- This part stops the knee of a wearable chair. It hangs from a pin in the thigh and slides down a bore in the shank until its lower end lands.
- Datum: the pin's axis, at mid-width.
- Pin: 15.8 mm, fixed in the thigh. On one side a retaining ring lies 18.4 mm from the middle; on the other, a bare wall at 19.6 mm. These sides swap on the left leg.
- The thigh's back wall begins 18 mm above the pin.
- Bore: guides the strut 87.5 mm below the pin; 33.4 mm wide at the deepest point, 34.9 at its mouth.
- Tilt in the bore: 10.5 degrees one way, 4.4 the other. At 4.4 the mouth lies 46 mm above the guided point.
- Landing: flat faces, 101.2 mm below the pin along the bore; one at 3.2 degrees of tilt with 2.4 kN, the other upright with 3.0 kN, through a window 11.2 × 15.4 mm at its narrowest and 11.2 mm deep.
- Landings can double the load.
- 20,000 a year.

The strut is a column under 3.0 kN, so stiffness and bearing area matter. I mould it in PA6-GF30, parted down its middle.

The head is 36 mm wide and 16 mm in radius, which clears the back wall by 2 mm. A hub stands out 1.3 mm more on the side without the ring. The eye so bears over nearly 37 mm, at about 5 MPa. It is cored, then drilled to 16 mm, so that it bears along its whole length. Turned round, the same strut fits the other leg.

The nose is a slice of a 32.6 mm ball, which slides in the bore at any tilt. The body is an ellipse of 31 × 26 mm. At 4.4 degrees it lies 3.5 mm off the bore's middle at the mouth. Its flank then comes nearest, 11.8 mm to the side and 11.9 mm along the tilt: it needs √(11.8² + 11.9²) = 16.8 mm, where the radius is 17.4.

The toe is 9.8 × 13 mm, to pass the window. Its end is curved to 60 mm, so it lands on the curve at both tilts and not on an edge. Diamond pockets from both sides core the body to a 3.4 mm web, with a 6 mm spine at the edges.

The part in CadQuery (millimetres):

```python
"""Strut. Hangs from its pin at the origin. The nose slides in the shank's bore, and the toe lands on the selector, a slide across the bore, or through its window on the anvil, a rib on the bore's floor. Turned round, it serves the other side."""

import math
import cadquery as cq


def sin(degrees):
    return math.sin(math.radians(degrees))


def cos(degrees):
    return math.cos(math.radians(degrees))


DRAFT = 0.6
LEAD = 0.3  # lead-in chamfer of a hole
HUMP, HUMP_R = (-24, 40), 16
PIN_HOLE = 16
SHANK_Y = -40
HIGH_SEAT = 75
SELECTOR_Z = -122
SELECTOR_W = 16
SELECTOR_TOP = SELECTOR_Z + SELECTOR_W / 2
STRUT_HEAD_W, STRUT_HUB_H, STRUT_HUB_D = 36, 1.3, 21  # the hub stands out on one side; on the other lies the ring that keeps the pin
STRUT_W, STRUT_D, STRUT_WEB, STRUT_SPINE = 31, 26, 3.4, 6
STRUT_NOSE, NOSE_D, NOSE_ABOVE, NOSE_BELOW = 87.5, 32.6, 7, 2
TOE_D, TOE_W, TOE_R, TOE_POCKET, TOE_RIB = 13, 9.8, 60, 2.4, 3.2
LATTICE_PITCH, LATTICE_HOLE, LATTICE_START = 11, 8.8, -20
HEAD_RIB, HEAD_SPOKES = 2.2, (-30, 30)


def hump_at(bend):
    """The strut's pin, seen from the shank, with the knee bent so far."""
    return HUMP[0] * cos(bend) - HUMP[1] * sin(bend), HUMP[0] * sin(bend) + HUMP[1] * cos(bend)


def strut_tilt(bend):
    return math.degrees(math.asin((SHANK_Y - hump_at(bend)[0]) / STRUT_NOSE))


def nose_z(bend):
    return hump_at(bend)[1] - STRUT_NOSE * cos(strut_tilt(bend))


TOE_L = TOE_R - (SELECTOR_TOP + TOE_R - nose_z(HIGH_SEAT)) / cos(strut_tilt(HIGH_SEAT))


def diamond_pockets(plane, spots, size, depth):
    """The drafted pins that core a lattice."""
    return cq.Workplane(plane).pushPoints(spots).polygon(4, size).extrude(depth, taper=DRAFT)


inward = cq.Plane(origin=(STRUT_HEAD_W / 2 + 1, 0, 0), xDir=(0, -1, 0), normal=(-1, 0, 0))
web_depth = STRUT_HEAD_W / 2 + 1 - STRUT_WEB / 2
spine_depth = STRUT_HEAD_W / 2 + 1 - STRUT_SPINE / 2

# one half, on the +X side of the middle
head = cq.Workplane("YZ").circle(HUMP_R).extrude(STRUT_HEAD_W / 2, taper=DRAFT)
band = (
    cq.Workplane("YZ", origin=(0, 0, -STRUT_NOSE + (NOSE_ABOVE - NOSE_BELOW) / 2))
    .rect(2 * NOSE_D, NOSE_ABOVE + NOSE_BELOW)
    .extrude(NOSE_D, taper=DRAFT)
)
toe_outline = (
    cq.Sketch()
    .push([(0, TOE_R - STRUT_NOSE - TOE_L)])
    .circle(TOE_R)
    .reset()
    .push([(0, -STRUT_NOSE - TOE_L)])
    .rect(TOE_D, 2 * TOE_L, mode="i")
    .reset()
    .vertices("<Y")
    .fillet(1)
    .reset()
)
toe = cq.Workplane("YZ").placeSketch(toe_outline).extrude(TOE_W / 2, taper=DRAFT)
ball = cq.Workplane("XY", origin=(0, 0, -STRUT_NOSE)).sphere(NOSE_D / 2).intersect(band)

rows = range(-1, int((STRUT_NOSE - HUMP_R) / LATTICE_PITCH * 2) + 1)
spots = [(i * LATTICE_PITCH / 2, LATTICE_START - k * LATTICE_PITCH / 2) for k in rows for i in range(-2, 3) if (i + k) % 2 == 0]
spots = [(y, z) for y, z in spots if z > -STRUT_NOSE]
spine = [(y, z) for y, z in spots if abs(y) >= LATTICE_PITCH and z > NOSE_ABOVE + LATTICE_PITCH - STRUT_NOSE]

strut = (
    cq.Workplane("XY")
    .ellipse(STRUT_W / 2, STRUT_D / 2)
    .extrude(-STRUT_NOSE)
    .intersect(cq.Workplane("XY").box(STRUT_W, 2 * STRUT_D, 3 * STRUT_NOSE, centered=(False, True, True)))
    .union(ball)
    .union(toe)
)

# the lattice, cored from the side down to the web; its outer rows leave a spine
strut = (
    strut.cut(diamond_pockets(inward, [s for s in spots if s not in spine], LATTICE_HOLE, web_depth))
    .cut(diamond_pockets(inward, spine, LATTICE_HOLE, spine_depth))
    .union(head)
)

# pockets of the head, between rim, hub and spokes
head_pockets = (
    cq.Workplane(inward)
    .circle(HUMP_R - HEAD_RIB)
    .extrude(web_depth, taper=DRAFT)
    .cut(cq.Workplane(inward).circle(STRUT_HUB_D / 2).extrude(web_depth, taper=-DRAFT))
)
for spoke in HEAD_SPOKES:
    head_pockets = head_pockets.cut(
        cq.Workplane(inward)
        .transformed(rotate=(0, 0, spoke))
        .rect(HEAD_RIB, 2 * HUMP_R)
        .extrude(web_depth, taper=-DRAFT)
    )

# pockets of the toe, on both sides of its rib
toe_pocket_outline = (
    cq.Sketch()
    .rarray(TOE_POCKET + TOE_RIB, 1, 2, 1)
    .rect(TOE_POCKET, TOE_L - 8)
    .reset()
    .vertices()
    .fillet(0.8)
    .reset()
)
toe_pockets = (
    cq.Workplane(inward)
    .center(0, -STRUT_NOSE - TOE_L / 2)
    .placeSketch(toe_pocket_outline)
    .extrude(web_depth, taper=DRAFT)
)

strut = strut.cut(head_pockets).cut(toe_pockets).mirror("YZ", union=True)

hub = (
    cq.Workplane("ZY", origin=(-STRUT_HEAD_W / 2, 0, 0))
    .circle(STRUT_HUB_D / 2 - 0.2)
    .extrude(STRUT_HUB_H, taper=DRAFT)
)
strut = strut.union(hub)

# the eye, with a lead-in at both ends
strut = strut.cut(
    cq.Workplane("YZ", origin=(-STRUT_HEAD_W, 0, 0)).circle(PIN_HOLE / 2).extrude(2 * STRUT_HEAD_W)
)
strut = strut.faces("<X or >X").edges(cq.selectors.RadiusNthSelector(0)).chamfer(LEAD)

result = strut
```
